Back of a children's tablet; adults change its cell. Datum: case centre, back face z 0, top edge +y; mm.
- Front shell: z 15, outline 223×141, sides bowed 10/3.5, corners R29; rebate 1.15 high, 1.05 in from the rim. Its ø5.2 bosses end at z 11.5: (±42,44),(±42,−57),(±97,−43),(−98,23),(97,43).
- Camera barrel: notch 60 wide, floor y 43.3; ø10 pivots, axis y 58.4, z 15; detent bumps R1.5 at x −48.6.
- Cell 62×50×6 at (62.5,0), underside z 3.4; board socket (23.8,−7), z 12.5.
- Cover 80×72×4 at (57,0); hooks 10 wide at x 35 and 79, y 36–39; M3 screws at (35,−31),(79,−31).
- Stylus 90×7×4 at (−40,−36,3).
- Needing backing: display plate z 16.6, through board holes ø7.5 at (−22,10.5),(11,10.5),(−22,−21.5),(11,−21.5); key board z 16.8 at (55.2,56.8); speaker pad z 16.7 at (−92,46).
- USB-C plug 12.35×6.5: left wall, z 10.85.
- Bumper tongues 8×3, z 15: (±60,±67.4),(±98,±59.2),(±111,±24),(±28,−69.8),(±9.3,−70.4).
- Screen push 50 N; barrel pull 90 N.
- 100,000 yearly.

The back must prop the screen, house the cell and close the case, so I mould it in ABS as one tray with a 2 mm floor and 5 mm high ribs. Pivot bearings, tongue slots and the USB notch all open at the parting line, which avoids side actions.

Cross-shaped posts, 5 mm across with 1.2 mm webs, rise to the display plate, the key board and the speaker pad. They pass the 7.5 mm board holes with room to spare and have no thick core to sink.

Screw heads sit in wells at z 10, and a socket above each centres the front shell's boss. A 1 mm lip lines up the rims; it is broken along the barrel and its detent.

The cell's pocket has 0.5 mm a side, and a bay beside it leads the wires to the board. Brass inserts take the cover's screws, since those are undone again. Two nibs leave 6.2 mm for the 7 mm stylus to snap through; slits free 30 mm strips of the channel's walls to spring.

The model, in FreeCAD:

```python
"""Rear shell. Back, cell pocket and stylus channel"""

import math

import FreeCAD as App
import Part
from FreeCAD import Vector

LENGTH, WIDTH = 223, 141
BOW_X, BOW_Y, CORNER = 3.5, 10, 29  # bulge of the short and the long sides; corner radius
THICK, SPLIT = 27, 15  # heights of the face and the parting line
WALL, SIDE, RIB, DRAFT, FINE_DRAFT = 2, 2.2, 1.2, 1.5, 0.5
BACK_EDGE = 6
GAP, CUT_GAP = 0.15, 0.3  # play a side, in general and round the cover's hooks
LIP, LIP_HEIGHT, LIP_BREAK = 1, 1, 116  # locating lip, broken along the pod and its detent
FENCE = 1.5  # ribs that locate parts
BACK_RIBS_X, BACK_RIBS_Y, BACK_RIB_HEIGHT = (-84, -58, -22, 3, 90), (-50, -12, 16), 5
DECK = THICK - WALL  # top of the front shell's deck; the display and the speaker hang below it
UNDER = DECK - WALL
NOTCH_WIDTH = 60
NOTCH_Y = 43.3
NOTCH_R = 7
SCREEN_Y = -3
LCD = (105.5, 67.2, 4.2)
LCD_Y = SCREEN_Y - 2.5
FOAM = 2
STEEL = 0.8
SQUEEZE = 0.3
SQUEEZED = FOAM * (1 - SQUEEZE)
LCD_BACK = UNDER - SQUEEZED - LCD[2]
PROP = 5
DISPLAY_PROPS = [(x, LCD_Y + y) for x in (-22, 11) for y in (-16, 16)]
POWER = (55.2, 56.8)
KEY_BOARD_TOP, KEY_BOARD_THICK = 18, 1.2
KEY_BOARD_BACK = KEY_BOARD_TOP - KEY_BOARD_THICK
POD_Y = 58.4
POD_FLAT = 38
POD_TAPER = 7
PIVOT_D = 10
PIVOT_PLAY = 0.15
TENON = (5, 4.4, 4)
SLEEVE_X = -32.6
SLEEVE_LENGTH = 18
FINGER = 12
SOCKET_R = 6
BUMP_R = 1.5
BUMP_RISE = 0.4
CORNER_BUMPER_FROM, BOTTOM_BUMPER_LENGTH = (54, 18), 68
TONGUE = (8, 3)
TONGUE_INSET = 6
TONGUE_PLAY = 0.4  # the rear's slots pass the tongues freely
SPEAKER_AT, SPEAKER = (-92, 46), (23, 4.4)
SPEAKER_Z = UNDER - 0.5 - SPEAKER[1]  # its cone clears the deck
BOARD_FACE = 12.5
USB_Z, USB_SHELL, USB_PLUG = BOARD_FACE - 1.65, (9.6, 4), (13, 7)  # room for a USB Type-C receptacle and plug body
CELL, CELL_X, CELL_PLAY, CELL_Z = (62, 50, 6), 62.5, 0.5, WALL + SQUEEZED  # size 605060, and 2 for its protection board
BAY, BAY_X, BAY_WINDOW = (16, 34), 26, (11, 30)  # the bay holds the cell's leads and its side-entry plug
COVER, COVER_X, COVER_DEPTH, COVER_HOLES = (80, 72), 57, 4, [(-22, -31), (22, -31)]
HOOK = (10, 3)
CAPTIVE = (3, 12)
INSERT, INSERT_HOLE = (4, 4), 3.8  # heat-set brass insert, M3
STYLUS, STYLUS_AT, NIB, NIB_SPRING, SLIT = (90, 7, 4), (-40, -36, 3), 0.4, 30, 1
FINGER_WELL, FINGER_WELL_X = (16, 32, 8.2), -9  # two fingertips reach under the stylus's tail
PLUGS = {"cell": (23.8, -7)}
BIG = (2.6, 8)
CASE_SCREWS = [(-42, 44), (42, 44), (-42, -57), (42, -57), (-97, -43), (97, -43), (-98, 23), (97, 43)]
CASE_SEAT = 10
SEAT = 1.5
INSERT_TOP = COVER_DEPTH - SEAT + CAPTIVE[1]
COVER_SCREWS = [(COVER_X + x, y) for x, y in COVER_HOLES]


def rounded(corners, z):
    """A closed wire at height z round the corners (x, y, r), each rounded to its own r."""
    points = [Vector(x, y, z) for x, y, _ in corners]
    bends = []
    for i, at in enumerate(points):
        r = corners[i][2]
        a = (points[i - 1] - at).normalize()
        b = (points[(i + 1) % len(points)] - at).normalize()
        half = a.getAngle(b) / 2
        reach = r / math.tan(half)
        middle = at + (a + b).normalize() * (r / math.sin(half) - r)
        bends.append((at + a * reach, middle, at + b * reach))
    edges = []
    for i, bend in enumerate(bends):
        edges.append(Part.LineSegment(bends[i - 1][2], bend[0]).toShape())
        if corners[i][2]:
            edges.append(Part.Arc(*bend).toShape())
    return Part.Wire(edges)


def prism(size, start, end, angle=DRAFT, at=(0, 0), r=0):
    """A drafted block that narrows from start to end, or widens if angle is negative; r rounds its corners."""
    wires = []
    for z, grow in ((start, 0), (end, abs(end - start) * math.tan(math.radians(-angle)))):
        x, y = size[0] / 2 + grow, size[1] / 2 + grow
        bend = r + grow if r else 0
        signs = ((-1, -1), (1, -1), (1, 1), (-1, 1))
        wires.append(rounded([(at[0] + i * x, at[1] + j * y, bend) for i, j in signs], z))
    return Part.makeLoft(wires, True, True)


def posts(points, d, tip, root):
    """Round bosses or core pins, d across at the tip and wider toward the root."""
    height = abs(root - tip)
    wide = d / 2 + height * math.tan(math.radians(FINE_DRAFT))
    way = Vector(0, 0, 1 if root > tip else -1)
    return Part.makeCompound([Part.makeCone(d / 2, wide, height, Vector(x, y, tip), way) for x, y in points])


def prop(at, top):
    """A cross-shaped post on the rear shell's floor."""
    return prism((PROP, RIB), top, WALL, -FINE_DRAFT, at).fuse(prism((RIB, PROP), top, WALL, -FINE_DRAFT, at))


def head_rooms(points, screw, seat):
    """Wells for screw heads, open downward."""
    return posts(points, 2 * screw[0] + 0.5, seat, seat - SPLIT)


def well_holes(points, screw, seat):
    """The well for each head, a clearance hole, and a socket for the boss above it."""
    d = screw[0]
    holes = Part.makeCompound(
        [Part.makeCylinder(d / 2 + GAP, 4 * SEAT, Vector(x, y, seat - 2 * SEAT)) for x, y in points]
    )
    return (
        head_rooms(points, screw, seat)
        .fuse(posts(points, 2 * d + 2 * GAP, seat + SEAT, seat + 2 * SEAT + 1))
        .fuse(holes)
    )


def outline(inset=0, z=SPLIT):
    """The case at its parting line: four bowed sides and round corners."""
    x, y = LENGTH / 2 - BOW_X, WIDTH / 2 - BOW_Y
    # Radii and centres of the top and the right side
    long_r = (x**2 + BOW_Y**2) / (2 * BOW_Y)
    short_r = (y**2 + BOW_X**2) / (2 * BOW_X)
    top, right = Vector(0, WIDTH / 2 - long_r, 0), Vector(LENGTH / 2 - short_r, 0, 0)
    # Centre of the corner that touches both
    span = right - top
    u = Vector(span).normalize()
    along = (span.Length**2 + (long_r - CORNER) ** 2 - (short_r - CORNER) ** 2) / (2 * span.Length)
    across = math.sqrt((long_r - CORNER) ** 2 - along**2)
    centre = top + u * along + Vector(u.y, -u.x, 0) * across
    # Ends and middle of the corner's arc
    r = CORNER - inset
    a, b = (centre - top).normalize(), (centre - right).normalize()
    p, m, q = centre + a * r, centre + (a + b).normalize() * r, centre + b * r
    stops = [
        (-p.x, p.y),
        (0, WIDTH / 2 - inset),
        (p.x, p.y),
        (m.x, m.y),
        (q.x, q.y),
        (LENGTH / 2 - inset, 0),
        (q.x, -q.y),
        (m.x, -m.y),
        (p.x, -p.y),
        (0, inset - WIDTH / 2),
        (-p.x, -p.y),
        (-m.x, -m.y),
        (-q.x, -q.y),
        (inset - LENGTH / 2, 0),
        (-q.x, q.y),
        (-m.x, m.y),
        (-p.x, p.y),
    ]
    points = [Vector(sx, sy, z) for sx, sy in stops]
    return Part.Wire([Part.Arc(*points[i : i + 3]).toShape() for i in range(0, 16, 2)])


def tub(inset, end, edge):
    """The outline, drafted from the parting line down to end, where edge rounds it."""
    slope = (SPLIT - end) * math.tan(math.radians(DRAFT))
    solid = Part.makeLoft([outline(inset + slope, end), outline(inset)], True, True)
    back = min(solid.Faces, key=lambda face: face.CenterOfMass.z)
    return solid.makeFillet(edge, back.Edges)


def notch(grow=0):
    """The pod's notch; its floor follows the barrel. It widens toward the back."""
    slope = math.radians(POD_TAPER)
    wires = []
    for z in (0, THICK):
        g = grow + (SPLIT - z) * math.tan(math.radians(DRAFT))
        x, y = POD_FLAT / 2 + g * math.tan(slope / 2), NOTCH_Y - g
        side = NOTCH_WIDTH / 2 + g
        rise = y + (side - x) * math.tan(slope)
        corners = [
            (-side, WIDTH, 0),
            (-side, rise, NOTCH_R + g),
            (-x, y, 6 * NOTCH_R + g),
            (x, y, 6 * NOTCH_R + g),
            (side, rise, NOTCH_R + g),
            (side, WIDTH, 0),
        ]
        wires.append(rounded(corners, z))
    return Part.makeLoft(wires, True, True)


def wall_openings(play):
    """Slots for the bumpers' tongues and bearings for the pod's pivots, half in each shell."""
    reach = (NOTCH_WIDTH + 2 * SIDE + 1) / 2
    parts = [Part.makeCylinder(PIVOT_D / 2 + PIVOT_PLAY, 2 * reach, Vector(-reach, POD_Y, SPLIT), Vector(1, 0, 0))]
    # The stretches of the rim that carry tongues; they stop TONGUE_INSET short of the bumpers' ends
    x, y = [v + TONGUE_INSET + LENGTH / 2 for v in CORNER_BUMPER_FROM]
    spans = [((LENGTH, LENGTH), (i * x, j * y), 3) for i in (-1, 1) for j in (-1, 1)]
    spans.append(((BOTTOM_BUMPER_LENGTH - 2 * TONGUE_INSET, WIDTH / 2), (0, -WIDTH / 2), 4))
    rim = outline()
    size = Vector(TONGUE[0] + 2 * play, 3 * SIDE, TONGUE[1])
    for stretch, at, count in spans:
        span = prism(stretch, 0, THICK, 0, at)
        line = Part.Wire(Part.sortEdges(rim.common(span).Edges)[0])
        for point in line.discretize(Number=count):
            edge = min(line.Edges, key=lambda e: e.distToShape(Part.Vertex(point))[0])
            tangent = edge.tangentAt(edge.Curve.parameter(point))
            turn = math.degrees(math.atan2(tangent.y, tangent.x))
            slot = Part.makeBox(size.x, size.y, size.z, size * -0.5)
            slot.Placement = App.Placement(point, App.Rotation(Vector(0, 0, 1), turn))
            parts.append(slot)
    return Part.makeCompound(parts)


def cross_rib(x, end):
    """A rib square to the pod's axis, from the parting line to the inside of a shell."""
    return prism((FENCE, 22), SPLIT, end, -FINE_DRAFT, (x, POD_Y + 2))


def detent_socket(end):
    """Half of the socket that the sleeve's bumps ride in, with its hollow, and a rib that keeps the sleeve on."""
    start, way = SLEEVE_X - SLEEVE_LENGTH, Vector(1, 0, 0)
    hollow = Part.makeCylinder(SOCKET_R, SLEEVE_LENGTH, Vector(start, POD_Y, SPLIT), way)
    bump_z = SPLIT - (SOCKET_R + BUMP_RISE - BUMP_R)
    bump = Part.makeCylinder(BUMP_R, SLEEVE_LENGTH, Vector(start, POD_Y, bump_z), way)
    return (
        cross_rib(SLEEVE_X - TENON[2] - FINGER, end)
        .cut(hollow)
        .cut(bump)
        .fuse(cross_rib(SLEEVE_X - SLEEVE_LENGTH - FENCE / 2 - 2 * GAP, end))
    )


def rear_body():
    """The rear shell before it is hollowed"""
    body = tub(0, 0, BACK_EDGE).cut(notch())
    # The rounding runs on from the notch's ends along its edge on the back
    ends = []
    for edge in body.Edges:
        c = edge.CenterOfMass
        if abs(c.x) < 32 and 60 < c.y < WIDTH / 2 and 0.5 < c.z < SPLIT - 1:
            ends.append(edge)
    return body.makeFillet(2.2, ends)


def stylus_channel(grow=0):
    """The channel in the back, with a well for two fingertips near the tail"""
    x, y, z = STYLUS_AT
    size = (STYLUS[0] + 1 + 2 * grow, STYLUS[1] + 2 * (GAP + grow))
    channel = prism(size, z + STYLUS[2] / 2 + GAP + grow, 0, -FINE_DRAFT, (x, y), 2 + grow)
    well = [v + 2 * grow for v in FINGER_WELL[:2]]
    return channel.fuse(prism(well, FINGER_WELL[2] + grow, 0, -FINE_DRAFT, (FINGER_WELL_X, y), 5 + grow))


def cell_pocket(grow=0):
    """The pocket for the cell with the bay for its plug, and the recess for its cover"""
    top = CELL_Z + CELL[2] + grow
    cell = [v + 2 * (CELL_PLAY + grow) for v in CELL[:2]]
    bay = [v + 2 * grow for v in BAY]
    cover = [v + 2 * (GAP + grow) for v in COVER]
    return (
        prism(cell, top, 0, -FINE_DRAFT, (CELL_X, 0), 1 + grow)
        .fuse(prism(bay, top, 0, -FINE_DRAFT, (BAY_X, 0), 1 + grow))
        .fuse(prism(cover, COVER_DEPTH + grow, 0, -DRAFT, (COVER_X, 0), 4 + grow))
    )


def cover_screw_rooms():
    """Room for each cover screw's thread, up to the insert"""
    return posts(COVER_SCREWS, CAPTIVE[0] + 2 * GAP, INSERT_TOP - INSERT[1], COVER_DEPTH)


def cover_hooks(start, end, angle, play=0):
    """The cover's two hooks, from the middle of its rim outward; or the room for them"""
    reach = WALL / 2 + HOOK[1] + play
    y = (COVER[1] - WALL + reach) / 2
    return Part.makeCompound(
        [prism((HOOK[0] + 2 * play, reach), start, end, angle, (x, y)) for x, _ in COVER_SCREWS]
    )


def usb_recess():
    """Room for the plug's body in the left wall"""
    return prism((2 * (SIDE - 1), USB_PLUG[0]), USB_Z - USB_PLUG[1] / 2, SPLIT, -DRAFT, (-LENGTH / 2, 0))


x, y, z = STYLUS_AT

room = tub(SIDE, WALL, BACK_EDGE - SIDE).cut(notch(SIDE))
for at in BACK_RIBS_Y:
    room = room.cut(prism((LENGTH, RIB), WALL, WALL + BACK_RIB_HEIGHT, FINE_DRAFT, (0, at)))
for at in BACK_RIBS_X:
    room = room.cut(prism((RIB, WIDTH), WALL, WALL + BACK_RIB_HEIGHT, FINE_DRAFT, (at, 0)))
room = (
    room.cut(cell_pocket(WALL))
    .cut(stylus_channel(FENCE))
    .cut(detent_socket(WALL))
    .cut(posts(CASE_SCREWS, 2 * BIG[0] + 3.5, CASE_SEAT + 2 * SEAT, WALL))
    .cut(posts(COVER_SCREWS, INSERT[0] + 2 * WALL, INSERT_TOP, COVER_DEPTH))
)

lip = (
    Part.Face(outline(SIDE - LIP))
    .extrude(Vector(0, 0, LIP_HEIGHT))
    .cut(Part.Face(outline(SIDE)).extrude(Vector(0, 0, LIP_HEIGHT)))
    .cut(prism((LIP_BREAK, WIDTH), SPLIT - 1, SPLIT + LIP_HEIGHT + 1, 0, (0, WIDTH / 2)))
)
part = rear_body().cut(room).fuse(lip)

# Props behind the display's retainer, the power key and the speaker's pad
for at in DISPLAY_PROPS:
    part = part.fuse(prop(at, LCD_BACK - STEEL))
part = part.fuse(prop(POWER, KEY_BOARD_BACK)).fuse(prop(SPEAKER_AT, SPEAKER_Z - SQUEEZED))
part = (
    part.cut(cell_pocket())
    .cut(stylus_channel())
    .cut(well_holes(CASE_SCREWS, BIG, CASE_SEAT))
    .cut(wall_openings(TONGUE_PLAY))
)

# Seats for the cover's inserts, and windows for its hooks
part = (
    part.cut(cover_screw_rooms())
    .cut(posts(COVER_SCREWS, INSERT_HOLE, INSERT_TOP - INSERT[1], INSERT_TOP))
    .cut(cover_hooks(WALL, COVER_DEPTH + WALL, -FINE_DRAFT, CUT_GAP))
)

# A window leads from the bay to the cell's socket on the board
part = part.cut(prism(BAY_WINDOW, CELL_Z + CELL[2], BOARD_FACE, 0, (PLUGS["cell"][0], 0), 1))

# Nibs that hold the stylus, on strips of wall that slits set free
for way in (-1, 1):
    over = y + way * (STYLUS[1] - 0.1) / 2
    beside = y + way * (STYLUS[1] + 2 * (GAP + FENCE) + SLIT) / 2
    part = part.cut(prism((NIB_SPRING, SLIT), z - 1.9, z + STYLUS[2] + WALL, -FINE_DRAFT, (x, over)))
    part = part.cut(prism((NIB_SPRING, SLIT), 0, WALL, 0, (x, beside)))
for way in (-1, 1):
    wall, tip = y + way * (STYLUS[1] / 2 + 0.6), y + way * (STYLUS[1] / 2 - NIB)
    profile = [(wall, z - 2.9), (wall, z - 1.1), (tip, z - 1.9), (tip, z - 2.3), (wall, z - 2.9)]
    nib = Part.Face(Part.makePolygon([Vector(x - 3, py, pz) for py, pz in profile])).extrude(Vector(6, 0, 0))
    part = part.fuse(nib)

# USB Type-C port
part = part.cut(usb_recess()).cut(
    prism((3 * SIDE, USB_SHELL[0]), USB_Z - USB_SHELL[1] / 2, SPLIT + LIP_HEIGHT, -FINE_DRAFT, (-LENGTH / 2, 0))
)

result = part.removeSplitter()
Part.show(result)
```
